Each corner of a small quadcopter's body needs a light that can be seen from above. Measure from the corner's vertical axis, x outward, and from the upper face of the circuit board.

- The corner is a round ear of 4.8 mm radius. Its top surface is at 2.25 on the axis and falls outward by about 1 in 5, on a 120 mm dome.
- The lamp is on the board, some 6 mm inward of the shell's window, and shines outward along the board.
- The window through the shell is 1.0 x 1.1 mm, centred at x = −2.25. The shell's underside there is at about 1.3.
- The shell has a recess for the lens, 0.45 deep and 0.12 larger than the lens all round. It is open at the ear's tip.
- Wires pass below the window, up to 0.5 high.
- Propeller blades pass over the ear from 4.6 up.
- It must stay in place through 1 m falls.
- Quantity: 1.2 million a year.

The lamp shines sideways and the pilot looks from above, so the lens has to turn the light. A 0.9 x 1.0 mm pipe goes down through the window and ends in a 45° facet. Light entering its inner side meets the facet beyond polycarbonate's critical angle of about 39° and is reflected upward, with no coating.

The pipe's lowest point is at 0.75, which leaves 0.25 mm over the wires. It also locates the lens for gluing. Its play of 0.05 mm a side would let the lens turn by some 6°, but the rim of the recess, 0.12 mm off, stops that sooner, so no other peg is needed.

The visible part is a teardrop 7.0 mm long and 5.0 mm wide, inside the ear's outline. It is 1.0 mm thick, of which 0.45 mm is sunk in the shell, and its edge is rounded. Its underside follows the dome, which is also where the mould parts.

The part in FreeCAD (millimetres):

```python
"""Ear lens. x = 0 is the corner's axis, HINGE_R from the body's middle; the board's upper face is at z = 20.1 (SEAM_Z)."""

import math

import FreeCAD as App
import Part
from FreeCAD import Vector

HINGE_XY = 16.7
HINGE_R = HINGE_XY * math.sqrt(2)
SEAM_Z = 20.1
CROWN_Z = 24.7
CROWN_R = 120
LENS_IN, LENS_OUT, LENS_T, LENS_SUNK = (-1.1, 1.7), (1.7, 2.5), 1.0, 0.45
PIPE_X, PIPE_L, PIPE_W, PIPE_Z = -2.25, 0.9, 1.0, 20.85  # light pipe under each ear lens


def polar(r, angle):
    return r * math.cos(math.radians(angle)), r * math.sin(math.radians(angle))


def crown(lift=0.0, x=0.0):
    """The ball of which the deck is a cap, grown by lift."""
    ball = Part.makeSphere(CROWN_R + lift)
    # The seam is turned to the underside, clear of the deck
    ball.Placement = App.Placement(Vector(x, 0, CROWN_Z - CROWN_R), App.Rotation(Vector(0, 1, 0), 90))
    return ball


def crown_z(r):
    return CROWN_Z - CROWN_R + math.sqrt(CROWN_R**2 - r**2)


def lens_plan(z):
    (x0, r0), (x1, r1) = LENS_IN, LENS_OUT
    side = 90 + math.degrees(math.asin((r1 - r0) / (x1 - x0)))
    a = Vector(x0, 0, z) + Vector(*polar(r0, side), 0)
    b = Vector(x1, 0, z) + Vector(*polar(r1, side), 0)
    a_low, b_low = Vector(a.x, -a.y, z), Vector(b.x, -b.y, z)
    return Part.Face(Part.Wire([
        Part.Arc(b_low, Vector(x1 + r1, 0, z), b).toShape(),
        Part.LineSegment(b, a).toShape(),
        Part.Arc(a, Vector(x0 - r0, 0, z), a_low).toShape(),
        Part.LineSegment(a_low, b_low).toShape(),
    ]))


def above_recess(outline):
    """All that lies over the floor of a lens's recess, about the corner's axis."""
    return outline.extrude(Vector(0, 0, CROWN_Z - SEAM_Z)).cut(crown(-LENS_SUNK, -HINGE_R))


def make_ear_lens():
    lens = above_recess(lens_plan(SEAM_Z)).common(crown(LENS_T - LENS_SUNK, -HINGE_R))
    domes = [f for f in lens.Faces if isinstance(f.Surface, Part.Sphere)]
    lens = lens.makeFillet(0.45, max(domes, key=lambda f: f.CenterOfMass.z).Edges)

    # Light pipe, which also locates it: its 45 degree facet turns the corner LED's light upward
    x0, x1, top = PIPE_X - PIPE_L / 2, PIPE_X + PIPE_L / 2, crown_z(HINGE_R + PIPE_X) - LENS_SUNK + 0.2
    y = -PIPE_W / 2
    profile = Part.makePolygon([
        Vector(x0, y, PIPE_Z),
        Vector(x1, y, PIPE_Z + PIPE_L),
        Vector(x1, y, top),
        Vector(x0, y, top),
        Vector(x0, y, PIPE_Z),
    ])
    pipe = Part.Face(profile).extrude(Vector(0, PIPE_W, 0))
    return lens.fuse(pipe).removeSplitter()


result = make_ear_lens()
Part.show(result)
```
